- Job: cross member of a floor track for a travelling gantry. Two identical pieces lie back to back and together tie the track's two long beams.
- The beams' inner faces are 1,190 mm apart, and the piece is welded to them. The beams stand at 25 mm above the floor, and their corners are rounded at 20 mm.
- Heights from the floor: levelling plates support the piece at 25 mm; a cable tray rests on it at 125 mm.
- The tray is held by an M4 screw at mid-length, 30 mm from the plane where the two pieces meet.
- Anchors and levelling screws leave 64 mm free on each side of that plane.
- The gantry's rack drive pushes the beams apart with up to 7.3 kN, 212 mm above the floor.
- Indoors, with grinding dust.
- 576 a year.

The two heights leave exactly 100 mm, so a 100 mm channel with its web upright fills the space and gives the tray a flat flange to rest on. I use UPE 100 in S355, with 55 mm flanges 7.5 mm thick and a 4.5 mm web. A channel of this size with 6 mm walls throughout isn't a stock rolled section, so it couldn't simply be sawn from bar. The flanges stop 9 mm short of the floor screws.

Strength is no issue. One piece has 1,250 mm² of section, so a single pair carries 7.3 kN at 7,300 / 2,500 = 3 MPa in plain tension.

The end welds work harder. The lower flange ends 4 to 20 mm clear of the beam's rounded corner and stays unwelded, so only the upper flange and the upper 80 mm of the web are joined. The push acts 111 mm above the middle of these welds. With 3 mm throats they have a section modulus of 10,100 mm³ a pair, and bend at 7,300 × 111 / 10,100 = 80 MPa, even with no help from the floor anchors. Such welds in S355 may take about 240 MPa.

With 576 a year, the piece should need little work: two square saw cuts at 1,190 mm and one M4 thread through a flange, at mid-length and 30 mm from the back. The 7.5 mm flange gives that thread more than ten turns, so no nut is needed under the tray. Every piece gets the hole, so any two make a pair.

The part in build123d (millimetres):

```python
"""Cross channel. X points up from mid-height, 75 mm above the floor; Y points away from the plane where the two pieces meet; Z runs along the piece from mid-length."""

from types import SimpleNamespace as Sizes
from build123d import *

BEAM_X = 655
BEAM = Sizes(w=120, h=150, wall=10, r=20)
CHANNEL = Sizes(w=100, h=55, web=4.5, flange=7.5, root=10)  # UPE 100
CROSS_L = 2 * BEAM_X - BEAM.w
TRAY_SCREW_Y = 30


def plate(outline, t, z=0, r=0, on=Plane.XY, mode=Mode.ADD):
    with BuildSketch(on.offset(z)) as shape:
        with BuildLine():
            Polyline(*outline, close=True)
        make_face()
        if r:
            fillet(shape.vertices(), r)
    extrude(shape.sketch, amount=t, dir=on.z_dir, mode=mode)


def rounds(d, spots, z0, z1, on=Plane.XY, mode=Mode.ADD):
    with Locations(*[on.location * Pos(x, y, (z0 + z1) / 2) for x, y in spots]):
        Cylinder(d / 2, abs(z1 - z0), mode=mode)


def holes(d, spots, z0, z1, on=Plane.XY):
    rounds(d, spots, z0, z1, on, Mode.SUBTRACT)


length = CROSS_L

w, h, web, flange = CHANNEL.w / 2, CHANNEL.h, CHANNEL.web, CHANNEL.flange
with BuildPart() as p:
    plate([(-w, 0), (w, 0), (w, h), (w - flange, h), (w - flange, web), (flange - w, web), (flange - w, h), (-w, h)], length, -length / 2)
    fillet(p.edges().filter_by(Axis.Z).group_by(Axis.Y)[1], CHANNEL.root)  # where the flanges meet the web
    holes(4, [(TRAY_SCREW_Y, 0)], 0, CHANNEL.w, Plane.YZ)

result = p.part
```
